Four of these hold the hose mast's platform above a strap, so the year's need is 800. Each stands upright between two flat 6 mm plates, with its lower end as datum, and lines up with a 4.5 mm hole in each plate; the lower hole is countersunk from below.

A water swivel hangs through the platform, 77 mm below the platform's underside, and must not touch the strap.

A tug on the hose pulls or pushes one post with up to 1,200 N along its length. If the hose snags and twists the mast, a post takes about 170 N sideways at its top, with both ends held square by the plates. They stand in spray and sun.

The swivel sets the length: 80 mm leaves 3 mm below it. A longer post would only raise the mast and add to the bending.

Sideways load decides the diameter. With both ends held, 170 N bends the post by 170 x 40 = 6.8 N m at each end. A 10 mm round has a section modulus of 98 mm³, so that is about 70 MPa, well within 6061-T6. The 1,200 N along it adds 18 MPa beside the thread.

Each post is a length of 10 mm bar, faced on the lathe and tapped M4 at both ends. Facing matters because the square ends hold the platform upright. The threads are 13 mm deep, so a 16 mm screw through a 6 mm plate engages 10 mm and doesn't bottom.

The model, in CadQuery:

```python
"""Mast post."""

import math
import cadquery as cq

PITCH = {3: 0.5, 4: 0.7, 5: 0.8, 6: 1, 8: 1.25}
POST_D = 10
POST_L = 80


def end_holes(m, depth, length):
    """Tapped holes in both ends of a bar that lies along Z from 0."""
    pitch = PITCH[m]
    r = round(m - pitch + 0.04, 1) / 2
    deep = depth + 3 * pitch
    tip = deep + r / math.tan(math.radians(59))
    hole = (
        cq.Workplane("XZ")
        .polyline([(0, 0), (m / 2, 0), (m / 2, depth), (r, depth), (r, deep), (0, tip)])
        .close()
        .revolve(360, (0, 0), (0, 1))
    )
    return hole.add(hole.mirror("XY", (0, 0, length / 2))).combine()


POST_HOLES = end_holes(4, 13, POST_L)

result = cq.Workplane("XY").circle(POST_D / 2).extrude(POST_L).cut(POST_HOLES)
```
